This is the load platform of a small teaching robot, on which customers build.

- It lies on four posts at 88 forward and aft and 56 to each side of its middle. They have M3 threads, 10 deep, for M3 × 10 screws with 0.5 mm washers.
- Daily load 0.5 kg. At shows, 190 N spread over the whole surface for short, straight runs.
- Grove sensor modules mount on it by 2 mm holes at 20 mm pitch, near the ends and along the sides.
- Brackets are fixed with M3 screws.
- Leads from below must come through near the middle.
- The robot is to stay light; dry use, handled by pupils.

1,000 are needed a year.

I cut the plate by laser from 1.5 mm aluminium 6061-T6, drill it, tumble it to take off sharp edges, and anodise it. It measures 199 × 129 mm.

The show load decides the thickness. The weakest section crosses one wide curved slot and two straight ones, where 85 mm of width remains. The moment there is 2,900 N mm, so the average stress is 2,900/(85 × 1.5²/6) = 91 MPa, against a yield of about 276 MPa. The plate sags about 5 mm. I accept that for short runs, since a thicker plate would burden every daily one. Stress peaks at posts and slot ends need a load test.

Forty 2 mm holes take the sensor modules and eight 3.4 mm holes the brackets; 3 mm would be too tight for M3, whose screws measure up to 2.98 mm, and anodising narrows the holes further. The straight slots are centred 41 mm forward and aft of the plate's middle, which leaves 2.1 mm of metal between the sensor hole at X 21.5, Y 43 and the nearest slot's end. With the slots 3 mm further in, only 0.6 mm would be left, and the hole might break into the slot when drilled. Straight and curved slots let leads and screws through. The ends are scooped and the long edges stepped.

The model, in CadQuery:

```python
"""Top plate."""

import math

import cadquery as cq

M3_CLEAR = 3.4
SLOT_L, SLOT_W = 35.5, 4
PLATE_L, PLATE_W, PLATE_R = 199, 129, 5
TOP_T = 1.5
TOP_STEPS = [(52, 2), (11, 3)]  # half length and depth of the steps in the long edges
SCOOP_W, SCOOP_DEPTH = 82, 5.5
TOP_SLOT_X, TOP_SLOT_Y = 41, 39.5  # keeps the slots' inner ends clear of the sensor holes
ARC_R, ARC_SPAN = 25.5, 78
KIDNEY_R, KIDNEY_SPAN, KIDNEY_W = 40.5, 29, 12
GROVE_D, GROVE_PITCH = 2, 20  # Grove modules' mounting grid
GROVE_END_ROWS = [(84, 4), (74, 3), (64, 4)]  # x and count
GROVE_SIDE_ROWS = [(55, 4), (45, 3)]  # y and count
GROVE_PAIR_X, GROVE_PAIR_Y = 54, 20
BRACKET_X, BRACKET_Y = 69.5, 10  # holes for sensor brackets
FIELD_SHIFT = (1.5, -2)  # the field of small holes lies off the plate's middle
POST_X, POST_Y = 88, 56
FIXING_X = 68  # the four bracket holes near the long edges


def arc_slot(radius, middle, span, width):
    """Round-ended slot along an arc about the origin, centred on the angle middle."""

    def at(r, angle):
        a = math.radians(angle)
        return (r * math.cos(a), r * math.sin(a))

    start, end = middle - span / 2, middle + span / 2
    inner, outer = radius - width / 2, radius + width / 2
    return (
        cq.Workplane("XY")
        .moveTo(*at(outer, start))
        .threePointArc(at(outer, middle), at(outer, end))
        .tangentArcPoint(at(inner, end), relative=False)
        .threePointArc(at(inner, middle), at(inner, start))
        .tangentArcPoint(at(outer, start), relative=False)
        .close()
        .extrude(TOP_T)
    )


scoop_r = (SCOOP_W**2 / 4 + SCOOP_DEPTH**2) / (2 * SCOOP_DEPTH)
scoop_x = PLATE_L / 2 + scoop_r - SCOOP_DEPTH

plate = (
    cq.Workplane("XY")
    .box(PLATE_L, PLATE_W, TOP_T, centered=(True, True, False))
    .edges("|Z")
    .fillet(PLATE_R)
)
plate = plate.cut(
    cq.Workplane("XY").pushPoints([(-scoop_x, 0), (scoop_x, 0)]).circle(scoop_r).extrude(TOP_T)
)
for half, depth in TOP_STEPS:
    step = (
        cq.Workplane("XY")
        .polyline(
            [
                (-half - depth, PLATE_W / 2),
                (-half, PLATE_W / 2 - depth),
                (half, PLATE_W / 2 - depth),
                (half + depth, PLATE_W / 2),
            ]
        )
        .close()
        .extrude(TOP_T)
    )
    plate = plate.cut(step).cut(step.mirror("XZ"))

for turn in (0, 180):
    plate = plate.cut(arc_slot(ARC_R, 90 + turn, ARC_SPAN, SLOT_W))
    plate = plate.cut(arc_slot(KIDNEY_R, 180 + turn, KIDNEY_SPAN, KIDNEY_W))

plate = plate.cut(
    cq.Workplane("XY")
    .rarray(2 * TOP_SLOT_X, 2 * TOP_SLOT_Y, 2, 2)
    .slot2D(SLOT_L, SLOT_W)
    .extrude(TOP_T)
)
plate = plate.cut(
    cq.Workplane("XY").rarray(2 * POST_X, 2 * POST_Y, 2, 2).circle(M3_CLEAR / 2).extrude(TOP_T)
)

# diameter, then spacing and count along x and y
field = [(GROVE_D, 2 * x, GROVE_PITCH, 2, count) for x, count in GROVE_END_ROWS]
field += [(GROVE_D, GROVE_PITCH, 2 * y, count, 2) for y, count in GROVE_SIDE_ROWS]
field += [
    (GROVE_D, 2 * GROVE_PAIR_X, 2 * GROVE_PAIR_Y, 2, 2),
    (M3_CLEAR, 2 * BRACKET_X, 2 * BRACKET_Y, 2, 2),
    (M3_CLEAR, 2 * FIXING_X, 2 * POST_Y, 2, 2),
]
for diameter, dx, dy, nx, ny in field:
    plate = plate.cut(
        cq.Workplane("XY", origin=(*FIELD_SHIFT, 0))
        .rarray(dx, dy, nx, ny)
        .circle(diameter / 2)
        .extrude(TOP_T)
    )

result = plate
```
